A robot's wheel needs a shaft of its own, so that its gear motor passes on torque but carries no wheel load. All positions run outward from the motor's mounting face: the gearbox has a 14 mm bore with a 5 mm keyway from −24 to 2, two 6005 bearings (25 × 47 × 12 mm) start at 9 and 31 with a loose spacer between them, a loose seal sleeve of 20 mm bore fills 43 to 52, and the wheel's hub, 20 mm bore with a 6 mm keyway, fills 52 to 67 under a washer and an M8 screw. The wheel presses with 1,200 N at 50 mm, the torque is 17 N m and 35 N m at peak, splashes reach the outer end, and 400 are made a year.

Everything on this shaft is round and on one axis, so it is turned from C45 bar, with two milled keyways, and blackened.

The diameters step down both ways from a 30 mm collar, 5 mm wide, against which the inner bearing sits. Outward come the 25 mm bearing seat, ground to k5, and a 20 mm end for sleeve and wheel. Inward a 14 mm shank enters the gearbox.

The shank's end decides the steel. At 35 N m the 14 mm section sees 35,000 / 539 = 65 MPa of shear before the keyway weakens it, and the 5 mm key presses with 35,000 / 7 = 5,000 N. Bending is small: 1,200 N acts 7.5 mm beyond the step to 20 mm, which gives 11 MPa.

The end stops 0.8 mm short of the hub's face, so that the M8 screw clamps wheel, sleeve, bearings and spacer against the collar, and not the washer against the shaft. A gap of 0.3 mm would be too small: each 6005 may be 0.12 mm narrower than its 12 mm, which takes 0.24 mm and would leave 0.06 mm for the tolerances of shaft, spacer, sleeve and hub. The 0.8 mm leaves them 0.56 mm, and at ±0.1 mm each they take 0.4 mm. The wheel's 14 mm key must not meet the washer first either, nor crowd the sleeve. Its keyway is placed so that the key starts 0.3 mm beyond the sleeve and ends 0.7 mm short of the hub's face, of which narrow bearings leave 0.46 mm.

The model, in build123d:

```python
"""Spindle. z runs outward along the axle, and the motor's mounting face lies at z = 172."""

from build123d import *

ADD = Mode.ADD
CUT = Mode.SUBTRACT
Y = Vector(0, 1, 0)
Z = Vector(0, 0, 1)
WHEEL_BEARING, WHEEL_BEARING_X = (25, 47, 12), (181, 203)  # 6005
PULLEY_X = 239
KEYS = {"Motor key": (5, 14, 161, 7, 3, 2.3), "Wheel key": (6, 14, 231.3, 10, 3.5, 2.8), "Pulley key": (4, 16, PULLEY_X + 0.5, 6, 2.5, 1.8)}


def rounds(places, way, d, length, mode=ADD):
    """Round bosses or holes that start at each of the places."""
    add([Solid.make_cylinder(d / 2, length, Plane(at, z_dir=way)) for at in places], mode=mode)


def holes(places, way, d, depth):
    rounds(places, way, d, depth, CUT)


def end_plane(y):
    """Sketches on it are in (x, z), and it extrudes toward -y."""
    return Plane.XZ.offset(-y)


def outline(points, plane=Plane.XY):
    """A face through corners (u, v) or (u, v, radius)."""
    face = Face(Wire.make_polygon([p[:2] for p in points]))
    for p in points:
        if len(p) > 2 and p[2]:
            face = face.fillet_2d(p[2], [face.vertices().sort_by_distance((p[0], p[1], 0))[0]])
    return plane * (face if face.normal_at().Z > 0 else -face)


def pad(u, v, w, h, r, plane=Plane.XY):
    """A rectangle with round corners about (u, v); with r at half its height or width it is a slot."""
    with BuildSketch() as s:
        with Locations((u, v)):
            if 2 * r < min(w, h):
                RectangleRounded(w, h, r)
            else:
                SlotOverall(max(w, h), min(w, h), rotation=0 if w > h else 90)
    return plane * s.face()


def turned(profile, mode=ADD, plane=Plane.XY):
    """Revolves corners (r, z) about the plane's normal."""
    add(plane * Solid.revolve(outline(profile, Plane.XZ), 360, Axis.Z), mode=mode)


SPINDLE_END = 239
SLEEVE_X = WHEEL_BEARING_X[1] + WHEEL_BEARING[2]


def key_seat(name):
    """The floor of a key's seat, on the +y side of its shaft."""
    width, length, middle, radius, depth, _ = KEYS[name]
    return pad(0, middle, width, length + width, width / 2, end_plane(radius - depth))


r, first, step = WHEEL_BEARING[0] / 2 + 0.004, WHEEL_BEARING_X[0], SLEEVE_X - 0.5  # seats k5
with BuildPart() as p:
    turned([(0, 149), (6.5, 149), (7, 149.5), (7, first - 5), (15, first - 5), (15, first), (r, first), (r, step - 0.5), (r - 0.5, step), (10, step), (10, SPINDLE_END - 1.3), (9.5, SPINDLE_END - 0.8), (0, SPINDLE_END - 0.8)])  # ends short of the hub's face, even with narrow bearings
    holes([(0, 0, SPINDLE_END)], -Z, 8, 20)
    for name in ("Motor key", "Wheel key"):
        extrude(key_seat(name), 6, dir=Y, mode=CUT)

result = p.part
```
